A short shaft takes the drive from a belt pulley to the wave generator of a robot's wrist reducer, at up to 5000 rpm and 0.27 N m; 50 a year are needed. Measured from the pulley's end, it carries a pulley of 6 mm bore with a radial set screw from 0 to 8 mm, the lip of a 6 mm shaft seal from 8.5 to 10.5, a ball bearing of 6 mm bore from 11 to 14.5, the wave generator from 15 to 21, and a second such bearing from 22.5 to 26. The generator has an 8 mm bore with a flat 3.5 mm from the axis. The belt's driving pull reaches 25 N, besides its tension. Grease is present on the reducer's side.

The order of the seats gives the shape: thin at both ends and thickest between the generator and the inner bearing. The generator is pressed on from the pulley's end, over the 6 mm part, and stops on a 10 mm collar at 21 mm. The first bearing then stops on the 8 mm step, and the second goes on from the other end.

The two bearing seats are 6.005 mm for a light press. Under the pulley the shaft is 5.98 mm, so the pulley slides on. The generator's seat is 8.03 mm, a press fit, with a flat that carries the torque. A second flat, 0.5 mm deep, takes the pulley's set screw. The generator's seat starts at 14.5 mm, where a sharp edge would shave the 8 mm bore as it is pressed on. So that edge has a 0.3 mm chamfer. The generator starts only at 15 mm, so it loses no grip there, and the first bearing still has 7.4 mm of the step's diameter to stop on.

If tension doubles the belt's pull to 50 N, it bends the shaft with 50 x 8.75 = 440 N mm, or about 21 MPa at 6 mm. Strength is ample. At 5000 rpm the seal's lip rubs at 1.6 m/s. It wants a track of at least 45 HRC, without turning marks, which would pump grease out. 42CrMo4 as delivered has only about 30 HRC, but it hardens well. The shaft is turned in collets, its flats are milled, and it is hardened to about 50 HRC. The seats of the bearings and the generator are then ground to size, and the lip's track with them, without feed along the shaft. Last, it is blackened. Where these three seats meet their steps, a grinding wheel cannot make a sharp inner corner. The radius that it leaves would keep the bearings, with corners of only about 0.15 mm, and the generator off their steps. So each seat has a turned groove at its step, 0.5 mm wide and 0.2 mm deep. The generator keeps 5.5 mm of its 6 mm of grip. Even at the 5.6 mm diameter left in the bearing seats' grooves, 440 N mm gives only about 26 MPa.

CAD program (build123d, mm):

```python
"""J5 input shaft. Its axis is z, with 0 at the reducer's output face: the pulley's end is at z = -30.5, and the inner bearing's end at z = -4.5."""

import math
from collections import namedtuple
from build123d import *

Pocket = namedtuple("Pocket", "way level depth outline tool label")
WAYS = {"+X": (1, 0, 0), "-X": (-1, 0, 0), "+Y": (0, 1, 0), "-Y": (0, -1, 0), "+Z": (0, 0, 1), "-Z": (0, 0, -1)}
PITCH = {3: 0.5, 4: 0.7, 5: 0.8, 6: 1, 8: 1.25, 10: 1.5}
LEAD_IN = 0.5  # chamfer of seats and spigots
PLAY = 0.04  # half of it comes off the pulley's seat
TIGHT = 0.01  # on the one ring of each ball bearing that is pressed; half of it on journals under 10 mm
SLIDING = 0.05  # on a ring that floats; both rings on this shaft are pressed
CUT = Mode.SUBTRACT


def polygon(points):
    """A face through points (u, v), or (u, v, r) where the corner is rounded."""
    spots, ends, edges = [Vector(*p[:2]) for p in points], [], []
    for k, (at, point) in enumerate(zip(spots, points)):
        r = point[2] if len(point) == 3 else 0
        before, after = ((spots[i] - at).normalized() for i in (k - 1, (k + 1) % len(spots)))
        half = math.radians(before.get_angle(after)) / 2
        ends.append([at + way * (r / math.tan(half) if r else 0) for way in (before, after)])
        if r:
            edges.append(Edge.make_three_point_arc(ends[-1][0], at + (before + after).normalized() * (r / math.sin(half) - r), ends[-1][1]))
    return Face(Wire(edges + [Edge.make_line(a[1], b[0]) for a, b in zip(ends, ends[1:] + ends[:1])]))


def oblong(u0, v0, u1, v1, r=0):
    return polygon([(u0, v0, r), (u1, v0, r), (u1, v1, r), (u0, v1, r)])


def plane(axis, level):
    return {"X": Plane.YZ.offset(level), "Y": Plane.XZ.offset(-level), "Z": Plane.XY.offset(level)}[axis]


def facing(way, level, at=(0, 0)):
    """A place whose z points along way."""
    base = plane(way[1], level)
    return Plane(base.from_local_coords(at), base.x_dir, WAYS[way]).location


def mouths(holes, lift=0):
    return [facing(holes.way, holes.level, at) * Pos(0, 0, lift) for at in holes.points]


Gear = namedtuple("Gear", "out_d out_bolts proud body_d front flange_d thick bolts spigot_d spigot cup_d floor wave bore")
GEAR_14 = Gear(34, (25, 8, 3), 3, 55, 3, 55, 14.5, (49, 6, 3), 38, -2, 35, 8, (-15.5, -9.5), 8)
J5_OUT = -21.5
Motor = namedtuple("Motor", "size pcd pilot shaft shoulder reach stator brake encoder rotor_d")
MOTOR_30 = Motor(28, 30, 20, 6, 5, 13, 38, 18, 16, 14)
FLAT = 0.5  # depth of the flats on shafts
HUB_TIGHT = 0.03
NARROW_PULLEY = 8
BEARINGS = {"618/6": (6, 13, 3.5), "688": (8, 16, 5), "6704": (20, 27, 4), "6804": (20, 32, 7), "6808": (40, 52, 7), "6812": (60, 78, 10)}


def journal(bearing, pressed=True):
    bore = BEARINGS[bearing][0]
    return bore + (TIGHT / 2 if bore < 10 else TIGHT) if pressed else bore - SLIDING


FORK_FLOOR = 39
INPUT_PLATE_THICK = 4.5
INPUT_PLATE_SPAN = (-FORK_FLOOR - INPUT_PLATE_THICK, 1.5 - FORK_FLOOR)


def prism(face, axis, start, end, mode=Mode.ADD):
    extrude(plane(axis, min(start, end)) * face, abs(end - start), dir=WAYS["+" + axis], mode=mode)


def turn(profile, at=Location(), mode=Mode.ADD):
    """Revolves a profile of (r, z) about the z of that place."""
    revolve(at * (Plane.XZ * polygon(profile)), Axis.Z.located(at), mode=mode)


def stepped(start, *steps, bore=0):
    """The profile of a round piece from start: each step is (diameter, the z where it ends). A slight step is a ramp."""
    points, z = [(bore / 2, start)], start
    for d, end in steps:
        points, z = points + [(d / 2, z + 0.8 * (abs(d / 2 - points[-1][0]) < 0.25)), (d / 2, end)], end
    return points + [(bore / 2, z)]


def hole_profile(h):
    r, z = h.d / 2, -h.depth
    point = lambda radius, at: [(radius, at), (0, at - 0.6 * radius)]
    if h.kind == "boss":
        return [(r - LEAD_IN, 0), (r + 2, 0), (r + 2, z), (r, z), (r, -LEAD_IN)]
    if h.kind == "sink":
        return [(0, 0), (r, 0), (0, z)]
    edge = {"seat": LEAD_IN, "ream": 0.3}.get(h.kind, 0)
    mouth = [(0, 0), (r + edge, 0), (r, -edge)] if edge else [(0, 0), (r, 0)]
    if h.through or h.kind in ("spot", "bore", "seat"):
        return mouth + [(r, z), (0, z)]
    if h.kind == "drill":
        return mouth + point(r, z)
    core, more = (r - PITCH[h.d] / 2, 3 * PITCH[h.d]) if h.kind == "tap" else (r - 0.1, 1)
    return mouth + [(r, z), (core, z)] + point(core, z - more)


def cut(*features):
    """Takes holes and pockets out of the piece that is being built."""
    for f in features:
        if isinstance(f, Pocket):
            prism(f.outline, f.way[1], f.level, f.level - f.depth * sum(WAYS[f.way]), CUT)
        else:
            tool = Solid.revolve(Plane.XZ * polygon(hole_profile(f)), 360, Axis.Z)
            add([at * tool for at in mouths(f)], mode=CUT)


def chamfered(profile, *corners_at, size=LEAD_IN):
    """The profile with a chamfer at each of those points of it."""
    points = []
    for k, p in enumerate(profile):
        ends = (profile[k - 1], profile[(k + 1) % len(profile)])
        points += [tuple(Vector(p) + (Vector(q) - Vector(p)).normalized() * size)[:2] for q in ends] if k in corners_at else [p]
    return points


def undercut(profile, *corners_at, wide=0.5, deep=0.2):
    """The profile with a groove for the grinding wheel at each of those inner corners, in the seat that ends there."""
    points = []
    for k, (r, z) in enumerate(profile):
        side = -1 if profile[k - 1][0] == r else 1  # the seat lies before the corner or after it
        groove = [(r, z + side * wide), (r - deep, z + side * wide), (r - deep, z)]
        points += groove[::-side] if k in corners_at else [(r, z)]
    return points


J5_SHAFT_END = -FORK_FLOOR - MOTOR_30.shoulder - NARROW_PULLEY - J5_OUT
J5_SHAFT_SHOULDER = INPUT_PLATE_SPAN[1] - J5_OUT
J5_SHAFT_STEPS = undercut(stepped(J5_SHAFT_END, (6 - PLAY / 2, J5_SHAFT_SHOULDER - 6), (journal("618/6"), J5_SHAFT_SHOULDER), (GEAR_14.bore + HUB_TIGHT, GEAR_14.wave[1]), (10, -GEAR_14.floor - 0.5), (8, -GEAR_14.floor), (journal("618/6"), BEARINGS["618/6"][2] - GEAR_14.floor)), 4, 6, 11)
J5_SHAFT_PROFILE = chamfered(chamfered(J5_SHAFT_STEPS, 7, size=0.3), 1, 19, size=0.4)  # the generator's lead-in, then the shaft's two ends
J5_SHAFT_FLATS = [Pocket("+X", 3, FLAT, oblong(-10, J5_SHAFT_END - 1, 10, J5_SHAFT_END + NARROW_PULLEY), 5, "pulley flat"),
                  Pocket("+X", GEAR_14.bore / 2 + HUB_TIGHT, FLAT + HUB_TIGHT, oblong(-10, J5_SHAFT_SHOULDER - 1, 10, GEAR_14.wave[1]), 5, "wave generator flat")]


def turned(profile, *features):
    with BuildPart() as piece:
        turn(profile)
        cut(*features)
    return piece.part


result = turned(J5_SHAFT_PROFILE, *J5_SHAFT_FLATS)
```
